- Base of a belt-driven gantry inside a chess table; it also carries the wooden top.
- Datum: centre of the upper face.
- Held from below by M5 screws at (±160, ±160). Posts for the top stand at (±244, ±244), with M4 screws from below; leaning puts 134 N on one post.
- Two size 9 rails along y at x = ±180, 400 mm long, M3 screws at y = ±30, ±110, ±190. The left one must be placed exactly.
- Motor bracket: M3 at (±35.5, 229 ± 12). The motor's shaft end reaches 2 mm below the face at (0, 229) and comes in from y = 214. Idler screw M3 at (0, −229).
- A tie-rod nut, in a 34 mm circle, comes up at the centre.
- Switch and socket reach in to y = −240 between x = −173 and −139; a radio aerial lies over the same edge, x = −100 to −50.
- Circuit board, battery, buffers and a home switch take M3 screws. The tray under the plate is held by M4 screws from below, at (±226, ±244).
- Room: 510 mm square. 500 a year.

Rails, belt wheels and posts must agree with one another, so they all stand on one flat plate. It is 504 mm square, laser-cut from 4 mm 6061-T6, then drilled, tapped and reamed in a jig. Four millimetres give an M3 screw eight threads, so no loose nuts are needed.

The worst bending is at a corner, where the post stands 119 mm beyond its support. Across the diagonal there, 166 mm of metal is left in all beside the cut-outs: 134 × 119 / 442 = 36 MPa, far below yield. The corner does give by more than 1 mm, which I accept under a leaning hand.

Six windows with 10 mm corners take out 0.8 kg where nothing is fixed. Two 3 mm pins, pressed in at x = −186, y = ±150, give the left rail an edge to lie against. A slot 10 mm wide lets the shaft slide in with the motor. Two notches in the edge clear the switch and socket, and keep metal from under the aerial.

The model, in build123d:

```python
"""Chassis. The origin is the centre of the lower face; the brief's datum, on the upper face, is at z = 4."""

from build123d import *

POST_AT = 244
TRAY_SCREW_AT = (226, 244)
TABLE_SCREW_AT = 160
CHASSIS, CHASSIS_T, CHASSIS_CORNER = 504, 4, 3
CHASSIS_WINDOWS = [(-236, -150, -200, 150), (200, -150, 236, 150), (-150, -140, -80, 140), (30, -100, 150, 140), (-130, 160, -80, 216), (56, 160, 130, 216)]
CHASSIS_NOTCHES = [(-180, -136, 24), (-102, -48, 18)]  # behind the switch and the socket, and under the aerial
WINDOW_R, NOTCH_R, CHASSIS_NUT_HOLE, CHASSIS_SHAFT_HOLE, CLINCH_HOLE = 10, 4, 34, 10, 6.4
MOTOR_SLIDE = 15  # the bridge's motor goes into the slack belt so far from its place
RAIL_L = 400
RAIL_W = 9
RAIL_SCREWS, RAILS_AT = (-190, -110, -30, 30, 110, 190), 180
PIN_D = 3
PIN_TIGHT = 2.98
RAIL_PIN_AT = 150
BUFFER_D = 12
BUFFER_AT = RAIL_L / 2 + BUFFER_D / 2
PULLEY_AT = 229
MOTOR_BRACKET_SCREWS = (35.5, 12)
HANGER_L = 34
HOME_TRIP = 182.5
FLAG_LANES = {"bridge": 13.5, "carriage": 9.5}
FORK_HOLES = [(7, 6), (15, 6)]
CLEAR = {3: 3.4, 4: 4.5}  # clearance holes
PACK_AT = (90, -150)
PACK_STRAP_SCREW_AT = 39.5
MAIN_AT = (-80, -213)
MAIN_HOLES = [(-37, -33), (42, -33), (-52, 37), (52, 37)]


def corners(x, y):
    return [(-x, -y), (x, -y), (-x, y), (x, y)]


TABLE_SPOTS = corners(TABLE_SCREW_AT, TABLE_SCREW_AT)
POST_SPOTS = corners(POST_AT, POST_AT)
TRAY_SCREW_SPOTS = corners(*TRAY_SCREW_AT)
LOW_BEAM = (FLAG_LANES["bridge"], -HOME_TRIP - HANGER_L / 2)
LOW_SWITCH_SPOTS = [(LOW_BEAM[0] + y, LOW_BEAM[1] - x) for x, y in FORK_HOLES]
RAIL_PIN_SPOTS = [(-RAILS_AT - (RAIL_W + PIN_D) / 2, y) for y in (-RAIL_PIN_AT, RAIL_PIN_AT)]
LOW_RAIL_SPOTS = [(x, y) for x in (-RAILS_AT, RAILS_AT) for y in RAIL_SCREWS]
LOW_BUFFER_SPOTS = corners(RAILS_AT, BUFFER_AT)
BRACKET_SPOTS = [(x, PULLEY_AT + y) for x, y in corners(*MOTOR_BRACKET_SCREWS)]
STRAP_SPOTS = [(PACK_AT[0] + s * PACK_STRAP_SCREW_AT, PACK_AT[1]) for s in (-1, 1)]
MAIN_SPOTS = [(MAIN_AT[0] + x, MAIN_AT[1] + y) for x, y in MAIN_HOLES]
CHASSIS_TAPS = {3: LOW_RAIL_SPOTS + LOW_BUFFER_SPOTS + BRACKET_SPOTS + STRAP_SPOTS + MAIN_SPOTS + LOW_SWITCH_SPOTS + [(0, -PULLEY_AT)], 4: TRAY_SCREW_SPOTS}


def holes(spots, d, z, depth=None):
    """Round holes down from the level z of the piece being built; right through if no depth is given."""
    with Locations(*[(x, y, z) for x, y in spots]):
        Hole(d / 2, depth)


def chassis_blank():
    with BuildSketch() as blank:
        RectangleRounded(CHASSIS, CHASSIS, CHASSIS_CORNER)
        for x0, y0, x1, y1 in CHASSIS_WINDOWS:
            with Locations(((x0 + x1) / 2, (y0 + y1) / 2)):
                RectangleRounded(x1 - x0, y1 - y0, WINDOW_R, mode=Mode.SUBTRACT)
        for x0, x1, deep in CHASSIS_NOTCHES:
            with Locations(((x0 + x1) / 2, -CHASSIS / 2)):
                RectangleRounded(x1 - x0, 2 * deep, NOTCH_R, mode=Mode.SUBTRACT)
        Circle(CHASSIS_NUT_HOLE / 2, mode=Mode.SUBTRACT)
        with Locations((0, PULLEY_AT - MOTOR_SLIDE / 2)):
            SlotCenterToCenter(MOTOR_SLIDE, CHASSIS_SHAFT_HOLE, rotation=90, mode=Mode.SUBTRACT)
        with Locations(*POST_SPOTS):
            Circle(CLEAR[4] / 2 + 0.25, mode=Mode.SUBTRACT)
    return blank.sketch


with BuildPart() as chassis:
    extrude(chassis_blank(), CHASSIS_T)
    holes(TABLE_SPOTS, CLINCH_HOLE, CHASSIS_T)
    holes(RAIL_PIN_SPOTS, PIN_TIGHT, CHASSIS_T)
    for d, spots in CHASSIS_TAPS.items():
        holes(spots, d, CHASSIS_T)

result = chassis.part
```
